The holder of a 33 kV expulsion fuse is a tube that keeps its two live ends apart and contains the arc. A fibre liner inside gives off the gas that blows the arc out. Design the outer tube.
- Liner: 19 mm outside, 3.15 mm wall, as long as the tube. The two must act as one wall.
- Brass ferrules are bonded over both ends with 0.2 mm of adhesive all round. They are 33 mm outside and need 3 mm of wall. Their inner shoulders are 443 mm apart.
- A 3 mm pin crosses each joint 16 mm from the tube's end and enters the tube by 2.5 mm. The bore must stay gas-tight.
- Gas pressure when clearing 8 kA, to be proved by test.
- A hook stick pulls sideways with 200 N, 423 mm above the hinge; the top contact is at 494 mm.
- Sun, rain and salt, −40 to +40 °C.
- 6,000 a year.

This wall has to insulate and to hold a burst of gas, so I wind it from glass cloth and epoxy, with fibres running both round the tube and along it. It is wound straight onto the liner over a 0.05 mm coat of adhesive and cured there, which makes one wall of the two without a sliding fit.

The outside is 26 mm. With the adhesive that leaves the ferrules 3.3 mm of brass, and the tube a wall of 3.45 mm. Gas at pressure p stretches it with 19.1 / (2 × 3.45) = 2.8 p on average. In so thick a wall the glass next to the liner takes more, (26² + 19.1²) / (26² − 19.1²) = 3.3 p, so each 10 MPa in the bore means 33 MPa there, even if the liner carries nothing. The hook stick matters less: 200 N × 423 × 71 / 494 mm = 12 Nm, or about 10 MPa.

The tube is 443 mm long, from shoulder to shoulder. Its two pin holes are 3.2 mm wide and 2.7 mm deep, 16 mm from the ends. Only the drill's point reaches the liner's skin, so the liner still seals the bore. Paint keeps sunlight off the epoxy.

The part in OpenSCAD (millimetres):

```openscad
// Fuse tube.

$fn = 96;

DOWEL_L = 6;
DOWEL_HOLE = 3.2;
TUBE_D = 26;
LINER_D = 19;
BOND = 0.2;
LINER_COAT = 0.05;  // adhesive under the wound glass
FERRULE_D = 33;
LOWER_Y = 12;
UPPER_Y = 426;
LIP = 3;
UPPER_SOCKET = 32;
DOWEL_AT = 16;
DOWEL_DEPTH = DOWEL_L + BOND - (FERRULE_D - TUBE_D) / 2;  // the pins' holes end at the liner's skin, and the liner seals the bore
DRILL_POINT = 0.3;
TUBE_L = UPPER_Y + UPPER_SOCKET - LOWER_Y - LIP;
eps = 0.01;

// Drilled hole with its full diameter ending at z = 0 and the point above
module dowel_hole() {
    rotate_extrude()
        polygon([
            [0, -DOWEL_DEPTH - eps],
            [DOWEL_HOLE / 2, -DOWEL_DEPTH - eps],
            [DOWEL_HOLE / 2, 0],
            [0, DRILL_POINT * DOWEL_HOLE]
        ]);
}

module tube() {
    difference() {
        cylinder(d = TUBE_D, h = TUBE_L);
        translate([0, 0, -eps])
            cylinder(r = LINER_D / 2 + LINER_COAT, h = TUBE_L + 2 * eps);
        for (z = [DOWEL_AT, TUBE_L - DOWEL_AT])
            translate([0, TUBE_D / 2 - DOWEL_DEPTH, z])
                rotate([90, 0, 0])
                    dowel_hole();
    }
}

tube();
```
